- Turns a gear's rotation into the stroke that closes one finger of an artificial hand.
- Datum: the top face of the drive housing; plus is toward the finger.
- Bronze nut, M4 x 0.7 and 9 long; it works between +1.3 and +34.0.
- Two thrust bearings, 3 x 8 x 3.5, lie on either side of a web from -4.7 to -6.2. A bush of 3 mm bore sits in the web.
- Below them come a washer 0.6 thick with a bore of 2.52, a gear wheel 3 thick and an M2.5 nut 2 thick, tightened with 0.2 N m. The wheel's bore is 2.54 with a flat 1.02 from its centre.
- The nut pulls with up to 363 N toward the finger, at rest. The wheel gives up to 65 mN m.
- The finger must not drive the screw backwards, yet friction should stay low.
- 1,000 a year.

Everything lies on one axis, so I turn the screw from stainless 303 in one piece, 50 mm long. The M4 thread has a lead angle of 3.6 degrees and locks itself at a friction of 0.08. A PTFE coat and grease keep friction at 0.1 or less. Below 0.054 the thread would no longer lock, and PTFE can run that low: coat and grease must therefore give at least 0.06, and a screw of each coated batch must stand still under 363 N on its nut before the batch is fitted.

A collar 6 mm across bears on the upper bearing. The journal below it is 2.97 mm, and ends in a shoulder 0.1 mm beyond the lower bearing. The washer clamps on this shoulder, so the bearings keep 0.1 mm of float with the nut tightened to its 0.2 N m; from about 0.23 N m the shoulder would yield and the float shrink. An undercut lets the washer seat fully.

The finger's pull goes through the nut on the stud. 0.2 N m on M2.5 clamps with about 400 N, more than the 363 N pull, so the joint doesn't open. The wheel turns the screw by a flat on the stud. The most highly stressed place is the narrow shoulder: the washer's bore leaves it 1.94 mm², which 400 N press with about 206 MPa, still under the 240 MPa or so at which annealed 303 yields. The M2.5 stud bears less: 400 N on its 3.4 mm² are about 120 MPa.

The part in build123d (millimetres):

```python
"""Lead screw. Z points toward the finger; the brief's datum, the housing's top face, lies at Z = -42 (FOOT_W)."""

from build123d import *

LEAD_IN = 0.3
GEAR_FACE = 3
SCREW_D = 4
FOOT_W = -42
THRUST_T = 3.5
JOURNAL = 3
COLLAR_D, COLLAR_T, WEB, END_FLOAT = 6, 1.2, 1.5, 0.1  # END_FLOAT: the wheel's washer is clamped on a shoulder, so far short of the lower thrust bearing
WHEEL_WASHER_T = 0.6
STUD_RELIEF = (2.4, 0.4)
SCREW_TOP = -7.5
WHEEL_FLAT = 1
WHEEL_THREAD = 2.5
WHEEL_THREAD_L = 2.2
UPPER_THRUST = FOOT_W - COLLAR_T - THRUST_T  # floor of the upper seat
SCREW_SHOULDER = UPPER_THRUST - WEB - THRUST_T - END_FLOAT
GEAR_TOP = SCREW_SHOULDER - WHEEL_WASHER_T


def spun(profile):
    """A solid of revolution about Z through (radius, z)."""
    return Solid.revolve(Face(Wire.make_polygon([(r, 0, z) for r, z in profile])), 360, Axis.Z)


JOURNAL_D = JOURNAL - 0.03
SCREW_RELIEF = (3.1, 1.2)  # diameter, width
SCREW_END = GEAR_TOP - GEAR_FACE - WHEEL_THREAD_L
top = SCREW_TOP

stud, neck, land = WHEEL_THREAD / 2, STUD_RELIEF[0] / 2, SCREW_SHOULDER - STUD_RELIEF[1]
with BuildPart() as screw:
    add(spun([(0, top), (SCREW_D / 2 - 0.5, top), (SCREW_D / 2, top - 0.5), (SCREW_D / 2, FOOT_W + SCREW_RELIEF[1]), (SCREW_RELIEF[0] / 2, FOOT_W + SCREW_RELIEF[1]),
              (SCREW_RELIEF[0] / 2, FOOT_W), (COLLAR_D / 2, FOOT_W), (COLLAR_D / 2, FOOT_W - COLLAR_T), (JOURNAL_D / 2, FOOT_W - COLLAR_T), (JOURNAL_D / 2, SCREW_SHOULDER),
              (neck, SCREW_SHOULDER), (neck, land), (stud, land), (stud, SCREW_END + LEAD_IN), (stud - LEAD_IN, SCREW_END), (0, SCREW_END)]))
    with Locations((WHEEL_FLAT, 0, land)):  # flat for the wheel
        Box(2, 4, land - SCREW_END, align=(Align.MIN, Align.CENTER, Align.MAX), mode=Mode.SUBTRACT)

result = screw.part
```
